A vibrating concrete beam is an open steel channel with a floor 4.76 mm thick. We want one bracket to serve at three places on that floor, 450 a year. Datum is the floor's upper face at the bracket's middle; its seat is 55 mm up. Fore and aft, the flat floor reaches 87 mm each way. At two places the bracket hangs from rubber mounts, 40 mm across with M8 studs, 40 mm before and behind the middle, and takes an M10 safety bolt at the middle. At the third it carries a vibrator: a foot 104 mm fore and aft by 166 mm along the beam, with four M10 bolts on 70 × 140 mm, centred 15 mm toward the machine. The vibrator's force is 2.0 kN at 75 Hz. It turns in the upright plane along the beam, 70 mm above the seat. Nuts must be reached from below the seat.

At 75 Hz the bracket sees 270,000 load cycles an hour, so fatigue at its welds matters more than strength. I fold an inverted channel from 6.35 mm S235, with a top of 160 × 172 mm that holds the whole vibrator foot. Its open ends let a spanner in to the nuts.

Between the legs, 2.0 kN on the four bolts bends the top with about 46 N m. Across the bolt holes that is 45 MPa. Since the force turns 70 mm above the seat, it also rocks the foot along the beam with 140 N m. On bolts 140 mm apart that is 1.0 kN up at one end and down at the other, as much as each end's share of the straight push. The two peak a quarter turn apart, so each end of the top sees 1.41 times the stress: 64 MPa, up and down in every turn. S235 yields only at 235 MPa, but the edges of the bolt holes must be tested for fatigue along with the welds.

The legs run on 60 mm past the top at each end and taper from 24 mm to 5 mm high, with a 20 mm radius at the root. These soft toes pass the force gradually into the thin floor, where a square end would make a hard spot at the weld's tip. Weld life is still to be tested.

All seven holes are drilled in every piece, two of 9 mm and five of 11 mm, so any bracket fits any place.

CAD program (CadQuery, mm):

```python
"""Screed bridge. Its toes lead the vibration gently into the beam's floor."""

import cadquery as cq

T5 = 4.76
T6 = 6.35
T6_R = 8
GRADE = 150
BRIDGE_X = 295
BRIDGE_L = 160
BRIDGE_W = 172
BRIDGE_TOP = 210
ISOLATOR_XS = (255, 335)
BRIDGE_TOE, TOE_NOSE, TOE_ROOT, TOE_R = 60, 5, 24, 20  # the legs run out in soft toes: their length, height at tip and root, and the root's radius
VIBRATOR_X = 280
VIBRATOR_FEET = (70, 140)

half, height, tip = BRIDGE_L / 2, BRIDGE_TOP - GRADE - T5, BRIDGE_W / 2 + BRIDGE_TOE

# the bent sheet: T6_R is inside the bends
inside = (
    cq.Workplane("XY")
    .box(BRIDGE_L - 2 * T6, 2 * tip, height - T6, centered=(True, True, False))
    .edges("|Y and >Z")
    .fillet(T6_R)
)
bridge = (
    cq.Workplane("XY")
    .box(BRIDGE_L, 2 * tip, height, centered=(True, True, False))
    .edges("|Y and >Z")
    .fillet(T6_R + T6)
    .cut(inside)
)

# the space above the toes
toe = (
    cq.Workplane("YZ", origin=(-half, 0, 0))
    .polyline([(tip, TOE_NOSE), (BRIDGE_W / 2, TOE_ROOT), (BRIDGE_W / 2, height), (tip, height)])
    .close()
    .extrude(BRIDGE_L)
    .edges(cq.selectors.NearestToPointSelector((0, BRIDGE_W / 2, TOE_ROOT)))
    .fillet(TOE_R)
)
bridge = bridge.cut(toe).cut(toe.mirror("XZ"))

# isolator holes, then the middle hole and the vibrator's feet
result = (
    bridge.faces(">Z")
    .workplane(origin=(0, 0, height))
    .pushPoints([(x - BRIDGE_X, 0) for x in ISOLATOR_XS])
    .hole(9, T6)
    .faces(">Z")
    .workplane(origin=(0, 0, height))
    .pushPoints([(0, 0)])
    .hole(11, T6)
    .faces(">Z")
    .workplane(origin=(VIBRATOR_X - BRIDGE_X, 0, height))
    .rarray(*VIBRATOR_FEET, 2, 2)
    .hole(11, T6)
)
```
